Six hundred times a year we need the floor pan of a bench microplate shaker incubator, carrying 22.5 kg on four feet and a drive that rocks it with 6 N m. In mm from its middle (x), front (y) and underside (z), the floor meets feet (M5) at ±148, 40/325; drive bolts (M5) at ±58, 246 and ±18, 132, with a stiffening channel under each pair; motor (M4) at -96, 167/251; relay (M4) at ±23.8, 327; and supply (M3) at 126, 208/263. Walls 358 x 354 outside meet, by M4, the chamber (sides, y 12/313, z 108), cover (sides, 50/280, 125), control panel (front, x ±150, z 21/66; cables 68, 38), rear panel (±150, 86) and left hatch to the belt (170 x 50 about 210, 51), and by M3 a C14 inlet (rear, -120, 43); the supply needs air under IP31. The chamber's frame meets the top of the front wall, and under it the door's lower hinge plate, 2 mm thick, crosses that wall at x -175 to -136, z 96 to 98.

The pan has to join the drive, chamber and panels and stay stiff under a rocking drive. It is 1.5 mm DC01 steel, laser-cut, folded with four bends and powder-coated.

The upturned walls stiffen the floor's edges. They are 98 mm high at the front, 95 mm at the rear and 134 mm at the sides, which must reach past the cover's screws at 125 mm.

Sheet this thick holds only two turns of an M4 thread (1.5 / 0.7). The cover, rear panel, hatch, motor, relay, inlet and feet therefore screw into clinch nuts, whose holes are masked from the paint.

A 150 x 76 mm opening in the left side reaches the belt with the cover still on. Twenty rear slots give the supply about 1,400 mm² of air. They are 2.4 mm wide, because the IP3X probe is 2.5 mm. A 136 x 52 mm window in the front passes the control panel's plugs.

The model, in build123d:

```python
"""Base. Its front is at y = -20 and its underside at z = 12, so y reads 20 less and z 12 more than in the brief."""

from itertools import pairwise
from build123d import *

DOWN = (0, 0, -1)
LEFT = (-1, 0, 0)
RIGHT = (1, 0, 0)
FORE = (0, -1, 0)
AFT = (0, 1, 0)
CUT, SIDES, FLIP = Mode.SUBTRACT, (-1, 1), Rot(180, 0, 0)
CLEAR = {3: 3.4, 4: 4.5, 5: 5.5}  # clearance holes
CLINCH = {3: (4.2, 6.3, 1.5), 4: (5.4, 7.9, 2), 5: (6.4, 8.7, 2)}  # clinch nuts: shank, body, height


def seat(at, out):
    return Location(Plane(at, z_dir=out))


T, T2 = 1, 1.5  # sheet; every bend has an inside radius of one thickness
HALF = 180
FRONT = -20
REAR = 335
FOOT_H = 12
BASE_SIDE = 146
BASE_END = 107
DECK, INSIDE, BASE_REAR = FOOT_H + T2, HALF - T - T2, REAR - T
FRAME_LOW = 110
VENT = (2.4, 30, 8)  # slots for IP31: width, length, pitch
HATCH_OPEN = (150, 76)
HATCH_PITCH = (170, 50)
HATCH_AT = Location(Plane((T - HALF, 190, 63), FORE, LEFT))
FLOOR = 120
BACK = 281
PIVOT = (-173, -35)
HINGE_T = 2
HINGE_REACH = 37
FASCIAS = [Pos(0, 0, 333), Pos(0, FRONT, 7)]
PANEL_Z = 48.5
FASCIA_BOSSES = [(s * 150, 0, z) for s in SIDES for z in (26, 71)]
BOARD_X = (-6, 142)
SHAFTS = [(0, 215), (-52, 125), (52, 125)]
BLOCK_BOLTS = [(-58, 226), (58, 226), (-18, 112), (18, 112)]
BELT_SPAN = 99.3
BELT_ANGLE = 195
MOTOR_AT = Vector(SHAFTS[0]) + Vector(BELT_SPAN, 0).rotate(Axis.Z, BELT_ANGLE)
BRACKET = (44, 31, 50)
SUPPLY = Location((126, 214, DECK), (0, 0, 90))
RELAY = Pos(0, 307, DECK)  # behind the chamber's rear seam
INLET = Location(Plane((-120, BASE_REAR, 55), LEFT, AFT))
HEM_SCREWS = [seat((s * HALF, y, 137), (s, 0, 0)) for s in SIDES for y in (30, 260)]
REAR_SCREWS = [seat((s * 150, REAR, 98), AFT) for s in SIDES]
FRAME_SCREWS, WALL_SCREWS = ([seat((s * (HALF - T), y, FLOOR), (s, 0, 0)) for s in SIDES] for y in (FRONT + 12, BACK + 12))
HATCH_SCREWS = [HATCH_AT * Pos(0, 0, T) * p for p in GridLocations(*HATCH_PITCH, 2, 2).locations]
FASCIA_SCREWS = [[f * Pos(b) * seat((0, t, 0), AFT) for b in FASCIA_BOSSES] for f, t in zip(FASCIAS, (T, T2))]
FEET = [seat((s * 148, y, FOOT_H), DOWN) for s in SIDES for y in (20, 305)]
BLOCK_SCREWS = [seat((*p, FOOT_H), DOWN) for p in BLOCK_BOLTS]
BRACKET_HOLES = [(0, s * (BRACKET[2] - 8)) for s in SIDES]
BRACKET_SCREWS = [Pos(MOTOR_AT) * Pos(*p, DECK + T2) for p in BRACKET_HOLES]
SUPPLY_HOLES = [(29, 0), (-26, 0)]  # its two M3 holes, 55 apart
SUPPLY_SCREWS = [SUPPLY * Pos(*p, -T2) * FLIP for p in SUPPLY_HOLES]
RELAY_HOLES, INLET_HOLES, USB_HOLES, CUTOUT_HOLES = ([Pos(s * x, 0, z) for s in SIDES] for x, z in ((23.8, 3), (20, 3), (14, T), (15, 1)))
RELAY_SCREWS, INLET_SCREWS = [RELAY * p for p in RELAY_HOLES], [INLET * p for p in INLET_HOLES]


def bent(along, points, t, start, end):
    """A folded strip from start to end along an axis. The points follow one face; the metal lies to their left."""
    plane = {"x": Plane.YZ.offset(start), "y": Plane.XZ.offset(-end), "z": Plane.XY.offset(start)}[along]
    face = [Vector(p) for p in points]
    left = [Vector(a.Y - b.Y, b.X - a.X).normalized() for a, b in pairwise(face)]
    other = [p + (m + n) * (t / (1 + m.dot(n))) for p, m, n in zip(face, left[:1] + left, left + left[-1:])]
    with BuildPart() as strip:
        with BuildSketch(plane) as section:
            Polygon(*face, *other[::-1], align=None)
            for p, q, (m, n) in zip(face[1:], other[1:], pairwise(left)):
                for corner, radius in zip((q, p) if m.cross(n).Z > 0 else (p, q), (t, 2 * t)):
                    fillet(section.vertices().sort_by_distance(corner)[0], radius)
        extrude(amount=end - start)
    return strip.part


def slab(xs, ys, zs):
    """A box between two values of x, of y and of z."""
    spans = (xs, ys, zs)
    return Solid.make_box(*(abs(b - a) for a, b in spans), Plane(tuple(min(s) for s in spans)))


def bores(seats, d, reach=6):
    """Holes that reach to both sides of each seat."""
    return [s * Solid.make_cylinder(d / 2, 2 * reach, Plane.XY.offset(-reach)) for s in seats]


def vents(at, count):
    with BuildPart() as slots:
        with BuildSketch(Plane(at, RIGHT, FORE)):
            with GridLocations(VENT[2], 0, count, 1):
                SlotOverall(VENT[1], VENT[0], rotation=90)
        extrude(amount=5, both=True)
    return slots.part


def cable_window(fascia):
    """Lets the plugs through to the board behind a fascia."""
    with BuildPart() as window:
        with BuildSketch(Plane(fascia.position + Vector(sum(BOARD_X) / 2, 0, PANEL_Z - 6), RIGHT, FORE)):
            RectangleRounded(136, 52, 8)
        extrude(amount=5, both=True)
    return window.part


x, edge = HALF - T, 2 * T2
with BuildPart() as base:
    add(bent("y", [(-x, BASE_SIDE), (-x, FOOT_H), (x, FOOT_H), (x, BASE_SIDE)], T2, FRONT + edge, BASE_REAR - edge))
    add(bent("x", [(FRONT, FRAME_LOW), (FRONT, FOOT_H), (BASE_REAR, FOOT_H), (BASE_REAR, BASE_END)], T2, edge - x, x - edge))  # the front wall meets the frame
    add(slab((-x, PIVOT[0] + HINGE_REACH + 0.5), (FRONT, FRONT + T2), (FRAME_LOW - HINGE_T - 0.3, FRAME_LOW)), mode=CUT)  # for the hinge plate
    add([slab((s * INSIDE, s * x), (FRONT + T, BASE_REAR), (FOOT_H + 5, BASE_SIDE)) for s in SIDES])  # the sides close the corners
    add([cable_window(FASCIAS[1]), vents((30, BASE_REAR, 60), 20)], mode=CUT)
    with Locations(INLET):
        Box(27.5, 32, 10, mode=CUT)  # IEC C14 cut-out
    with BuildSketch(HATCH_AT):
        RectangleRounded(*HATCH_OPEN, 8)
    extrude(amount=-T2, mode=CUT)
    add(bores(HEM_SCREWS + REAR_SCREWS + BRACKET_SCREWS + RELAY_SCREWS + HATCH_SCREWS, CLINCH[4][0]) + bores(FEET, CLINCH[5][0]) + bores(INLET_SCREWS, CLINCH[3][0]), mode=CUT)
    add(bores(FRAME_SCREWS + WALL_SCREWS + FASCIA_SCREWS[1], CLEAR[4]) + bores(BLOCK_SCREWS, CLEAR[5]) + bores(SUPPLY_SCREWS, CLEAR[3]), mode=CUT)

result = base.part
```
